- Closes the electronics of a mini quadcopter, and gives the finger a way to its power switch.
- Datum: the deck it stands on, at the aircraft's middle; nose towards -y, z up.
- Board top at z = 2.1, outline within x ±18.2 and y -22.6 to 16.4. A tongue 8 mm wide leaves at the rear.
- Two screw bosses end at (±12, 0, 5.1), for 1.4 x 4 mm screws.
- Four plug sockets, 4.25 mm wide, top at z = 5.6, face outward at 45° from (±11.4, -9.8) and (±12.2, 11.6).
- Switch at (0, 13.8), top at z = 4.6: 1.6 N, 0.25 mm travel. Status lamp under (12.6, -3.8).
- The headlight's legs enter at the front. The nose piece has an upright lug, 3.4 x 1.2 mm, at y = -24 to -25.2, reaching z = 7.5, which the cover must hold.
- Clips stand at x = ±20.4, 3 mm high.
- Light knocks, 5 to 40 °C. 50,000 a year.

The sockets end at z = 5.6, so a height of 7.5 mm with a 1.1 mm wall leaves 0.8 over them under the flat roof. Where the sloping sides cross them, the ports leave 0.3. The plan is a cross: a spine along the board and two wings that end at x = ±20, just inside the clips. Moulded ABS suits these facets and gives a spring as well.

That spring is the power key, a tongue 3.4 mm wide cut free in the roof. From root to pin it is 10.8 mm long. Its pin starts 0.3 mm over the switch, so a click bends it 0.55 mm: 1.5 × 1.1 × 0.55 / 10.8² = 0.8% strain, which ABS takes repeatedly.

The plug ports run down to the rim, so the cover drops over the sockets and the mould needs no slides. Their edges lean 3° where its halves shut off. A loop at the front drops over the nose's lug and saves a screw there. A 1.6 mm hole shows the status lamp.

The part in CadQuery (millimetres):

```python
"""Pod cover."""

import math
import cadquery as cq

DRAFT = 1  # degrees
SHUT_OFF = 3  # degrees, on the edges of the cover's ports, where the mould's halves shut on each other
SHEET = 1.2
FRAME_Z = 14.6
DECK_Z = FRAME_Z + SHEET
DIAGONALS = [315, 225, 135, 45]
COVER_WALL = 1.1
POD_H, POD_FRONT, POD_REAR = 7.5, -24, 17.8  # the cover, from the deck
SPINE_HALF, SPINE_TOP_HALF, SPINE_SHOULDER = 10.8, 8.6, 3.5
WING_TIP, WING_TIP_HALF, WING_ROOT_HALF, WING_TIP_H = 20, 4.8, 13.6, 4.4
WING_TOP, WING_TOP_HALF, WING_SHOULDER = 14, 4, (14.6, 8.7, 6.6)
COVER_SCREWS, COVER_SEAT_Z, COVER_BOSS_Z = [(-12, 0), (12, 0)], 21.9, 20.9
KEY_Y, KEY_ROOT, KEY_W, KEY_GAP = 13.8, 3, 3.4, 1  # power key: a tongue long enough to bend 0.75 at 1% strain
KEY_PLAY = 0.3
KEY_SWITCH_H = 2.5
KEY_PIP_D, KEY_PIP_H = 3, 0.8  # still proud of the cover when the switch clicks
STATUS_AT, STATUS_D = (12.6, -3.8), 1.6  # the status lamp shines through the left wing
LOOP_W, LOOP_OUT, NOSE_LUG_W, NOSE_LUG_T = 6, 2.6, 3.4, 1.2
SCREW_D = 1.4
BOARD_T, BOARD_Z = 0.8, 17.1  # flight board
BOARD_TOP = BOARD_Z + BOARD_T
BOARD_TONGUE_HALF = 4  # carries the battery's socket out through the cover
SOCKET_MOUTHS = [(11.4, -9.8), (-11.4, -9.8), (-12.2, 11.6), (12.2, 11.6)]
SOCKET_W = 4.25
SOCKET_H = 3.5
PORT_PLAY = 0.3


def convex_polyhedron(points):
    """The convex hull of the points, as a solid."""
    points = [cq.Vector(*p) for p in points]
    sides = {}  # the corners of each flat side: its normal
    for i, a in enumerate(points):
        for j, b in enumerate(points[:i]):
            for c in points[:j]:
                normal = (b - a).cross(c - a)
                if normal.Length < 1e-6:
                    continue
                normal = normal.normalized()
                heights = [(p - a).dot(normal) for p in points]
                if max(heights) < 1e-6 or min(heights) > -1e-6:
                    sides[tuple(k for k, h in enumerate(heights) if abs(h) < 1e-6)] = normal
    faces = []
    for side, normal in sides.items():
        corners = [points[k] for k in side]
        middle = sum(corners, cq.Vector(0, 0, 0)) * (1 / len(corners))
        start = corners[0] - middle
        corners.sort(key=lambda p: math.atan2(start.cross(p - middle).dot(normal), start.dot(p - middle)))
        faces.append(cq.Face.makeFromWires(cq.Wire.makePolygon(corners, close=True)))
    return cq.Solid.makeSolid(cq.Shell.makeShell(faces))


def cover_body(wall):
    """The faceted cover as a lump, z = 0 on the deck; with a wall, the room inside it."""
    lean = math.tan(math.radians(DRAFT)) * POD_H
    spine = [(s * x, y, z) for s in (-1, 1) for x, z in ((SPINE_HALF, 0), (SPINE_HALF - lean / 2, SPINE_SHOULDER), (SPINE_TOP_HALF, POD_H))
             for y in (POD_FRONT + lean * z / POD_H, POD_REAR - lean * z / POD_H)]
    wing = [(SPINE_TOP_HALF, WING_ROOT_HALF, 0), (WING_TIP, WING_TIP_HALF, 0), (WING_TIP - lean, WING_TIP_HALF - lean / 2, WING_TIP_H),
            (SPINE_TOP_HALF, WING_ROOT_HALF - 2 * lean, POD_H - 1), (SPINE_TOP_HALF, WING_ROOT_HALF - 1.3, POD_H), (WING_TOP, WING_TOP_HALF, POD_H), WING_SHOULDER]
    wings = [(s * x, t * y, z) for s in (-1, 1) for t in (-1, 1) for x, y, z in wing]
    return inset_lump(convex_polyhedron(spine), wall).union(inset_lump(convex_polyhedron(wings), wall))


def inset_lump(lump, wall):
    """A flat-faced lump with every face but its bottom moved in by wall."""
    room = cq.Workplane(obj=lump)
    if not wall:
        return room
    for face in lump.Faces():
        normal = face.normalAt()
        if normal.z > -0.9:
            plane = cq.Plane(face.Center() - normal * wall, normal=normal)
            room = room.cut(cq.Workplane(plane).rect(150, 150).extrude(50))
    return room


def port(outline, high):
    """An opening from the deck up to high, where it has the given outline; it widens downwards."""
    top = outline.reset().faces().val().outerWire()
    foot = top.offset2D(high * math.tan(math.radians(SHUT_OFF)), "intersection")[0]
    return cq.Solid.makeLoft([top.moved(cq.Location((0, 0, high))), foot])


def skirt_ports():
    """The openings in the cover's skirt: for the four motor plugs, the board's tongue and the headlight."""
    ports = []
    half, high = SOCKET_W / 2 + PORT_PLAY, BOARD_TOP + SOCKET_H - DECK_Z + PORT_PLAY
    for (x, y), angle in zip(SOCKET_MOUTHS, DIAGONALS):
        end = abs(y) - abs(x) + SPINE_HALF + half * math.sqrt(2) + 0.15
        outline = (
            cq.Sketch()
            .push([(x, y)])
            .rect(8.8, 2 * half, angle)
            .push([(math.copysign(SPINE_HALF, x), math.copysign(end - 1.4, y))])
            .rect(5.8, 2.8)  # ends the spine's wall square
            .clean()
        )
        ports.append(port(outline, high))
    for y, width, length, high in ((POD_REAR, 2 * BOARD_TONGUE_HALF + 2, 3, BOARD_TOP - DECK_Z + 1), (POD_FRONT - 0.5, LOOP_W + 0.8, 2 * LOOP_OUT + 0.8, POD_H - COVER_WALL)):
        ports.append(port(cq.Sketch().push([(0, y)]).rect(width, length), high))
    return ports


top = cq.Workplane("XY", origin=(0, 0, POD_H))

cover = cover_body(0).cut(cover_body(COVER_WALL))
for opening in skirt_ports():
    cover = cover.cut(opening)

for x, y in COVER_SCREWS:
    cover = cover.union(cq.Solid.makeCone(2.5, 2.55, DECK_Z + POD_H - COVER_BOSS_Z - 0.8, cq.Vector(x, y, COVER_BOSS_Z - DECK_Z)))
cover = (
    cover.copyWorkplane(top)
    .pushPoints(COVER_SCREWS)
    .cboreHole(SCREW_D + 0.2, 3, DECK_Z + POD_H - COVER_SEAT_Z, 3)
)

# the slit that frees the power key
slit = (
    top.moveTo(0, KEY_Y - 6)
    .slot2D(12 + KEY_W + 2 * KEY_GAP, KEY_W + 2 * KEY_GAP, 90)
    .moveTo(0, KEY_Y - 6)
    .slot2D(12 + KEY_W, KEY_W, 90)
    .extrude(-COVER_WALL)
    .cut(cq.Workplane("XY", origin=(0, KEY_ROOT - 10, POD_H)).rect(10, 20).extrude(-COVER_WALL))
)
cover = cover.cut(slit)

# the key's pin
pin_z = BOARD_TOP + KEY_SWITCH_H + KEY_PLAY - DECK_Z
cover = cover.union(cq.Solid.makeCone(0.6, 0.7, POD_H - pin_z - 0.5, cq.Vector(0, KEY_Y, pin_z)))
cover = cover.union(cq.Solid.makeCone(KEY_PIP_D / 2, KEY_PIP_D / 2 - 0.1, KEY_PIP_H, cq.Vector(0, KEY_Y, POD_H)))
cover = cover.edges(">Z").fillet(0.4)

cover = cover.copyWorkplane(top).pushPoints([STATUS_AT]).hole(STATUS_D, 2)

# the loop that catches the nose
loop = (
    cq.Workplane("XY", origin=(0, 0, POD_H))
    .moveTo(0, POD_FRONT + 0.5 - (LOOP_OUT + 0.5) / 2)
    .rect(LOOP_W, LOOP_OUT + 0.5)
    .moveTo(0, POD_FRONT + 0.15 - (NOSE_LUG_T + 0.4) / 2)
    .rect(NOSE_LUG_W + 0.4, NOSE_LUG_T + 0.4)
    .extrude(-COVER_WALL)
)

result = cover.union(loop)
```
